- Job: close the motor end of a robot joint against dust, leaving a central way for wires.
- z = 0 is the front face of the joint's mounting flange; the rear is minus. Nothing may stand behind z = −26.
- Housing: 86 mm outside, which the cover may not exceed, 79.1 mm mouth, end face z = −21.5; eight M1.6 threads on an 82.4 mm circle from 22.5°. A lead clamp adds two at 256.5° and 283.5°.
- Rotor, 1,500 rpm: 78.6 mm to z = −20.3, then 76.6 mm to z = −23.5. A rib, 24.2 inside and 26.2 outside, reaches z = −24.3. A 21 mm nut ends at z = −25.5.
- Rubber grommet at 270°: 13.2 mm wide, from 39.6 mm radius outward, z = −21.5 to −24.5. Its two lugs, 2 mm across and 1.2 long, lie on the 82.4 mm circle at 260.5° and 279.5°, and need 0.2 mm of squeeze.
- No load beyond handling.
- Quantity: 1,000 a year.

With no working load, the cover is shaped by the rotor that turns close inside it. It is hollowed and milled on the end of a 6061-T6 bar, parted off, finished from the back and anodised.

A 79.05 mm spigot, 0.8 mm long, centres it in the housing. Its 77.4 mm bore clears the rotor's neck by 0.4 mm. The floor is 1.3 mm thick and ends at z = −26, so the nut stays 0.5 mm inside.

Dust is held back by a collar, 21.6 mm inside and 23.6 outside, that stands between nut and rib. It leaves 0.3 mm on each side, a labyrinth without rubbing parts. That keeps out coarse grit, but only slows fine dust. To meet the job there too, the gap between collar and rib must be packed with stiff grease as the cover goes on, and packed afresh when it turns gritty.

The rim is 3 mm thick to match the grommet, and takes ten countersunk M1.6 screws. A notch open to the edge lets the grommet go in with its leads already threaded. Two pockets, 1.0 mm deep, squeeze the 1.2 mm lugs as the cover closes.

The part in CadQuery (millimetres):

```python
"""Rear cover."""

import math

import cadquery as cq

THICKNESS = 29.5
FACE_Z = 3.5  # the output face
BACK_Z = FACE_Z - THICKNESS
SHELL_D, SEAM_Z = 86, -21.5
MOUTH_D = 79.1
LEAD_ANGLE = 270  # the leads leave at the back, inside the shell's outline, so the module seats in a plain 86 bore
SEAM = 0.1
EDGE = 0.2
PILOT_PLAY = 0.05
COVER_EDGE_Z = -24.5
COVER_DOME_D, COVER_T, COVER_ROOM_D, COVER_SPIGOT_Z, COVER_BORE = 78.8, 1.3, 77.4, -20.7, 21.6
COVER_FLOOR_D, COVER_COLLAR_D, COVER_STEP_Z = 75.6, 23.6, -23.9  # the collar and the hub's rib make a labyrinth
COVER_SCREWS, COVER_PCD, COVER_START, COVER_CSK = 8, 82.4, 22.5, 3.1
CLAMP_ANGLES = (LEAD_ANGLE - 13.5, LEAD_ANGLE + 13.5)
CLEARANCE = {1.6: 1.8, 2: 2.4, 2.5: 2.7, 3: 3.4}
CLAMP_R = 39.6
GROMMET_W, GROMMET_CORNER = 13.2, 0.8  # in a notch of the cover
LUG_D, LUG_T, LUG_SQUEEZE, LUG_ANGLES = 2, 1.2, 0.2, (LEAD_ANGLE - 9.5, LEAD_ANGLE + 9.5)  # the cover squeezes the grommet's lugs
COVER_SECTION = [
    (COVER_BORE, COVER_STEP_Z, EDGE), (COVER_ROOM_D, COVER_STEP_Z), (COVER_ROOM_D, COVER_SPIGOT_Z),
    (MOUTH_D - PILOT_PLAY, COVER_SPIGOT_Z, EDGE), (MOUTH_D - PILOT_PLAY, SEAM_Z), (SHELL_D, SEAM_Z, SEAM), (SHELL_D, COVER_EDGE_Z),
    (COVER_DOME_D, COVER_EDGE_Z), (COVER_DOME_D - 2 * (COVER_EDGE_Z - BACK_Z), BACK_Z), (COVER_BORE, BACK_Z, EDGE)]


def spaced(count, start=0):
    return [start + 360 * k / count for k in range(count)]


def circle_of(pcd, angles):
    """Places on a pitch circle."""
    return [(pcd / 2 * math.cos(math.radians(a)), pcd / 2 * math.sin(math.radians(a))) for a in angles]


def from_rear(places):
    return [(x, -y) for x, y in places]


def outline(section):
    """The (radius, z) corners of a half section, with its chamfers cut."""
    corners, points = [cq.Vector(c[0] / 2, c[1]) for c in section], []
    for k, (corner, given) in enumerate(zip(corners, section)):
        if len(given) == 3:
            points += [corner + (other - corner).normalized() * given[2] for other in (corners[k - 1], corners[(k + 1) % len(corners)])]
        else:
            points.append(corner)
    return [(p.x, p.y) for p in points]


cover = cq.Workplane("XZ").polyline(outline(COVER_SECTION)).close().revolve(360, (0, 0, 0), (0, 1, 0))

# the floor round the collar
floor = (
    cq.Workplane("XY", origin=(0, 0, COVER_STEP_Z))
    .circle(COVER_FLOOR_D / 2)
    .circle(COVER_COLLAR_D / 2)
    .extrude(BACK_Z + COVER_T - COVER_STEP_Z)
)

# the grommet's notch
seam = cq.Workplane("XY", origin=(0, 0, SEAM_Z))
notch = (
    seam.center(0, -SHELL_D / 2)
    .rect(GROMMET_W, SHELL_D)
    .extrude(COVER_EDGE_Z - SEAM_Z)
    .cut(cq.Workplane("XY", origin=(0, 0, SEAM_Z)).circle(CLAMP_R).extrude(COVER_EDGE_Z - SEAM_Z))
    .edges("|Z").edges(">Y")
    .fillet(GROMMET_CORNER)
)
cover = cover.cut(floor).cut(notch)

cover = (
    cover.copyWorkplane(cq.Workplane("XY", origin=(0, 0, SEAM_Z)))
    .pushPoints(circle_of(COVER_PCD, LUG_ANGLES))
    .hole(LUG_D, LUG_T - LUG_SQUEEZE)
)

rear = cq.Plane(origin=(0, 0, COVER_EDGE_Z), xDir=(1, 0, 0), normal=(0, 0, -1))
cover = (
    cover.copyWorkplane(cq.Workplane(rear))
    .pushPoints(from_rear(circle_of(COVER_PCD, [*spaced(COVER_SCREWS, COVER_START), *CLAMP_ANGLES])))
    .cskHole(CLEARANCE[1.6], COVER_CSK, 90)
)

result = cover
```
